A frame carries a light beam past the wafers in an open pod. This part is the frame's foot and joins it to two sliding arms. Datum: midway between the arms, at half their height, on their end faces.

- **Arms:** end faces 12 mm wide and 40 mm high at x ±110 mm, with M6 threads at z ±10 mm.
- **Uprights:** 10 mm thick and 20 mm deep, one at each end, flush with the arms' end faces. A 380 mm wide door passes between them with 3 mm at each side.
- **Amplifier:** 70 × 30 × 10 mm, on the rear, with two M3 holes 50 mm apart.
- **Earth:** a bonding wire with an M4 ring arrives beside the left arm.
- **Worst load:** the frame's top, 609 mm up, meets an obstacle while the slide pushes with 280 N.
- **Room:** 45 mm behind the arms' ends, amplifier and screw heads included; 60 mm upward.
- **Quantity:** 400 a year, for a cleanroom.

This bar sets the frame's width. The uprights are screwed against its ends, so its 386 mm length gives the door 3 mm at each side. It is milled from 6061 flat bar, which keeps the moving frame light, and anodised.

Its 40 mm height matches the arms' faces, and four 6.6 mm holes take their M6 screws. Two M6 threads in each end, 24 mm apart, hold an upright. Two M3 threads take the amplifier, and an M4 thread at x −130 mm the earth wire. That thread is masked from the anodising, which insulates.

If the frame jams at the middle of its top, each upright twists the bar with 140 × 609 = 85,300 N·mm. At the arms' holes, where 26.8 mm of the height is left, a bar 10 mm thick would see about 85,300/(0.26 × 26.8 × 10²) = 122 MPa. 6061-T6 yields in shear near 160 MPa.

The end joints are weaker. Each screw would see 85,300/24 = 3.6 kN across it and could slip, so after such a jam the beam must be set again. A jam at one end of the top is worse: that upright takes nearly all 280 N and twists the bar with 280 × 609 = 170,500 N·mm. A 10 mm bar would see 245 MPa and yield, and M4 end screws 7.1 kN each, where a stainless one shears near 3.7 kN.

So the bar is 15 mm thick, which gives 170,500/(0.24 × 26.8 × 15²) = 118 MPa. Its end threads are M6, for A4-80 screws, which shear near 8.6 kN; the joint can still slip, and the beam must then be set again. The arms' screws are M6 × 25, which puts 10 mm of thread into the arms.

The uprights' designer is asked for 6.6 mm holes, 7.5 mm behind the front face, and for a depth of 25 mm. At 20 mm, the jammed one sees 170,500/(10 × 20²/6) = 256 MPa, and about 320 MPa at its upper M6 hole, while 6061-T6 yields in bending near 276 MPa. At 25 mm, the hole sees about 230 MPa. Jams to one side are still to be tested.

The part in CadQuery (millimetres):

```python
"""Mapper low bar."""

import cadquery as cq

SIDES = (-1, 1)
PITCH = {2.5: 0.45, 3: 0.5, 4: 0.7, 5: 0.8, 6: 1, 8: 1.25, 10: 1.5}  # ISO 261 coarse
CLEAR = {3: 3.4, 4: 4.5, 5: 5.5, 6: 6.6, 8: 9}  # ISO 273 medium
DOOR_W = 380
ARM_X = 110
ARM_H = 40
ARM_END_Z = (10, 30)
MAPPER_X = DOOR_W / 2 + 3
BAR_T = 15  # bears the twist of a jam at one end of the frame's top
LOW_BAR_SCREWS = (-12, 12)
AMPLIFIER_SCREWS, MAPPER_EARTH = [(s * 25, 0) for s in SIDES], (-130, -10)


def drill(body, points, d):
    """Holes through the bar along y, at points (x, z)."""
    return body.copyWorkplane(cq.Workplane("XZ")).pushPoints(points).hole(d)


def tap(body, face, points, m, depth):
    """Blind threads, drilled two pitches deeper."""
    for d, deep in ((m, depth), (m - PITCH[m], depth + 2 * PITCH[m])):
        body = (
            body.faces(face)
            .workplane(centerOption="CenterOfBoundBox")
            .pushPoints(points)
            .hole(d, deep)
        )
    return body


def make_mapper_low_bar():
    bar = cq.Workplane("XY").box(2 * MAPPER_X, BAR_T, ARM_H, centered=(True, False, True))
    bar = drill(bar, [(s * ARM_X, z - ARM_H / 2) for s in SIDES for z in ARM_END_Z], CLEAR[6])
    for face in ("<X", ">X"):
        bar = tap(bar, face, [(0, z) for z in LOW_BAR_SCREWS], 6, 12)
    bar = drill(bar, AMPLIFIER_SCREWS, 3)
    bar = drill(bar, [MAPPER_EARTH], 4)
    return bar


result = make_mapper_low_bar()
```
